Two rails cross the inside of each narrow door leaf, one high and one low. They stiffen it and guide its latch. The upper one also works with the door stay. One design must fit both heights.

Measure x from the hinge axis toward the free edge, and y inward from the leaf's back. Seen from outside, the leaf is hinged at its right.

- Fix to the leaf's back lip, x = 3 to 25, and to its free-edge flange at x = 755. A seal covers x = 3 to 15.
- With the door shut, the frame's lip lies behind the leaf up to x = 30.
- 10 mm latch rods slide upright at y = 20: the upper at x = 647, the lower at x = 691.
- The stay, 300 mm long, pivots on the frame at x = 330, y = 57 with the door shut. Its 9.8 mm upright pin runs at y = 39. It must stop the door at 90 degrees and then catch it; wind puts up to 900 N on the pin.
- 2,400 a year.

An angle of 57 x 57 x 3 mm in DC01 gives one leg to weld to the leaf and one level leg to guide rods and pin. At 2,400 a year it is bent on a press brake.

It runs from x = 16, just past the seal, to x = 755. The level leg starts only at x = 38, clear of the frame's lip. Its corner at the free end is cut off at 35 mm.

Both 10.4 mm rod holes are in every rail, so the same piece fits high and low.

The stay's geometry sets the slot. With the door shut the pin stands at x = 629, and at 90 degrees at x = 76. The slot's centres run from 76.3 to 632.5, so its near end stops the door. A short branch at 60 degrees leads toward the leaf; as the door swings back, the pin drives into it and holds the door at about 82 degrees. Bearing stress at 900 N is 900 / (10 x 3) = 30 MPa.

CAD program (CadQuery, mm):

```python
"""Narrow leaf rail.

The origin is on the hinge axis in x, at the leaf's back in y and on top of the level leg in z.
leaf_rail() draws the free edge toward +x. The result is its mirror image, with the free edge
toward -x, for a leaf hinged at the right as seen from outside.
"""

import math
import cadquery as cq

SHEET = 2  # 14 gauge
DIE_OPENING = 8  # of the brake, in thicknesses
PUNCH_R = 4
WALL_D = 78
LIP = 30
SEAL_W = 12
DOOR_GAP = 3
DOOR_D = 66
DOOR_OPEN = 90
LEAF_W = 754
HINGE_OUT = 7
DOOR_BACK, LIP_BACK = HINGE_OUT + DOOR_D, HINGE_OUT + WALL_D
LATCH_EDGE = 88
ROD_D = 10
ROD_OFFSET = 22
ROLLER_D = 16
ROD_Y = LIP_BACK + ROLLER_D / 2
RAIL_T = 3
RAIL_W = 57
STAY_PIVOT = (330, 130)
STAY_L = 300
STAY_PIN = 10
TRACK_Y = 112
TRACK_W, CATCH_AT, CATCH_L, CATCH_ANGLE = STAY_PIN + 0.4, 10.5, 12, -60


def polar(radius, degrees):
    return radius * math.cos(math.radians(degrees)), radius * math.sin(math.radians(degrees))


def bend_radius(t):
    """What air bending gives inside, to half a millimetre; thin sheet takes the radius of the punch."""
    return max(PUNCH_R, round(2 * 0.16 * DIE_OPENING * t) / 2)


def relief(t):
    """How far a flange stops short of a corner where two bends meet."""
    return t + bend_radius(t) + 0.5


def track_x(opened):
    """Where the stay's pin stands along a leaf that is open by so many degrees."""
    c, s = polar(1, opened)
    along = STAY_PIVOT[0] * c - STAY_PIVOT[1] * s
    across = STAY_PIVOT[0] * s + STAY_PIVOT[1] * c
    return along + math.sqrt(STAY_L ** 2 - (across - TRACK_Y) ** 2)


def leaf_rail():
    """Stiffens a leaf, guides a latch rod, and has the stay's track, whose end stops the door. As the door swings back, the stay's thrust drives its pin into the catch."""
    start, end = track_x(DOOR_OPEN) + 0.2, track_x(0) + 3
    near, edge = DOOR_GAP + SEAL_W + 1, DOOR_GAP + LEAF_W - SHEET
    latch_x = DOOR_GAP + LEAF_W - LATCH_EDGE
    track_y = TRACK_Y - DOOR_BACK
    top = cq.Workplane("XY")

    # bent angle
    rail = (
        cq.Workplane("YZ", origin=(near, 0, 0))
        .polyline([
            (0, 0), (RAIL_W, 0), (RAIL_W, -RAIL_T),
            (RAIL_T, -RAIL_T), (RAIL_T, -RAIL_W), (0, -RAIL_W),
        ])
        .close()
        .extrude(edge - near)
    )
    rail = (
        rail.edges(cq.selectors.NearestToPointSelector(((near + edge) / 2, RAIL_T, -RAIL_T)))
        .fillet(bend_radius(RAIL_T))
    )
    rail = (
        rail.edges(cq.selectors.NearestToPointSelector(((near + edge) / 2, 0, 0)))
        .fillet(bend_radius(RAIL_T) + RAIL_T)
    )

    # end notch and cut corner
    notch = cq.Workplane("XY", origin=(0, 0, -relief(RAIL_T))).box(
        LIP + 8, RAIL_W, relief(RAIL_T), centered=False
    )
    corner = (
        top.polyline([(edge, 22), (edge, RAIL_W), (edge - 35, RAIL_W)])
        .close()
        .extrude(-RAIL_T)
    )

    # latch rod holes
    rods = (
        top.pushPoints([(latch_x + dx, ROD_Y - DOOR_BACK) for dx in (-ROD_OFFSET, ROD_OFFSET)])
        .circle((ROD_D + 0.4) / 2)
        .extrude(-RAIL_T)
    )

    # stay's track and catch
    track = (
        top.center((start + end) / 2, track_y)
        .slot2D(end - start + TRACK_W, TRACK_W)
        .extrude(-RAIL_T)
    )
    dx, dy = polar(CATCH_L / 2, CATCH_ANGLE)
    catch = (
        top.center(start + CATCH_AT + dx, track_y + dy)
        .slot2D(CATCH_L + TRACK_W, TRACK_W, CATCH_ANGLE)
        .extrude(-RAIL_T)
    )
    return rail.cut(notch).cut(corner).cut(rods).cut(track).cut(catch)


result = leaf_rail().mirror("YZ")
```
